A drone motor's shaft runs in two 6001 ball bearings, and a screw in the shaft's end clamps both inner rings. Something must stand between those rings so that the clamping does not load the balls.

- Shaft: 12 mm. It must slide through freely.
- The inner rings are 9 mm apart and about 17 mm in outside diameter.
- The outer rings are held apart by a fixed spacer with a 24 mm bore, also 9 mm long. The two lengths must match.
- Clamping force: up to 4 kN from the M5 screw.
- It turns with the shaft, at up to 4500 rpm.
- Number: 1,200 a year.

Length decides whether this part works. If it is clearly shorter or longer than the outer spacer, the inner rings are forced out of step with the outer ones, and the balls are squeezed. So I turn it from 6061-T6, part it off and then face it to the outer spacer's length, 9 mm.

The bore is 12.2 mm, which lets the shaft slide through without the spacer steering it. The outside is 16 mm, just under the inner rings' 17, so it presses on the rings alone and stays off the seals. It also runs 4 mm clear of the fixed spacer round it.

That leaves 84 mm² of metal. At 4 kN it sees 48 MPa, well within the alloy's strength, so steel would only add weight.

The model, in CadQuery:

```python
"""Inner spacer. As long as the outer one, so that the shaft's screw clamps both inner rings without loading the balls."""

import cadquery as cq

BEARING, BEARING_Z = (12, 28, 8), (55, 72)  # 6001 2RS C3

INNER_SPACER = (BEARING[0] / 2 + 0.1, 8, BEARING_Z[0] + BEARING[2], BEARING_Z[1])

r0, r1, z0, z1 = INNER_SPACER

result = cq.Workplane("XY").workplane(offset=z0).circle(r1).circle(r0).extrude(z1 - z0)
```
